A weeding robot's laser may fire only when its light is shut in against the soil, and this sliding part closes the gap. It runs on a vertical tube that hangs 90 mm below the laser's underside, the datum. The tube is 24.7 mm in diameter, with a rim of 27.2 mm on its last 3 mm. A foam ring, 12 mm long with a 30 mm bore, is glued over the part's lower end by 4 mm. At rest the foam must reach 147 mm below the datum, and the soil must be able to push it up level with the tube's end. An inductive switch with a range of 2 mm on all metals, 48 mm below the datum, its face 16 mm from the axis, must see the part rise but not see it at rest. It falls by its own weight, in dust and damp. Yearly need: 20.

The part must drop freely, stop light and be seen by the switch, so I make it from polished 304 tube, 30 mm outside. It is sawn, faced and bored from each end on a lathe. At about 98 g it has 1 N of weight to pull it down.

The upper 30 mm is bored to 25 mm and slides on the tube with 0.3 mm of play. That guide is longer than its bore, so a push at the edge of the foam is less likely to jam it. Below it the bore opens to 27.5 mm and clears the rim. The step between the two bores rests on the rim and holds the part at the bottom of its travel.

With 30 mm of guide standing on the rim, the top edge lies 57 mm below the laser at rest, 9 mm under the switch's axis. A length of 82 mm then brings the foam to 147 mm. The same 57 mm is the travel, and at its end the foam is level with the tube's end.

One hazard stands: if grit holds the part up, the switch still sees it, and the laser could fire in the open. The switch can't tell grit from soil, so I ask the designer of the laser's control to have it read the switch just before the laser comes down for each shot, and refuse the shot unless the switch is open then. A part that has dropped fully does open it, as its top edge then lies 9 mm under the switch's axis. The laser must not be used until its control does this.

CAD program (CadQuery, mm):

```python
"""Beam skirt. Slides down the laser's tube by its own weight; the soil lifts it in front of the switch. Its top edge is z = 0, at rest 57 mm below the laser's underside."""

import cadquery as cq

SKIRT_D = 30
SKIRT_L = 82
SKIRT_BORE = 27.5
SKIRT_GUIDE_D = 25
SKIRT_GUIDE = 30

skirt = (
    cq.Workplane("XY")
    .circle(SKIRT_D / 2)
    .circle(SKIRT_GUIDE_D / 2)
    .extrude(-SKIRT_L)
    .cut(
        cq.Workplane("XY", origin=(0, 0, -SKIRT_L))
        .circle(SKIRT_BORE / 2)
        .extrude(SKIRT_L - SKIRT_GUIDE)
    )
)

result = skirt
```
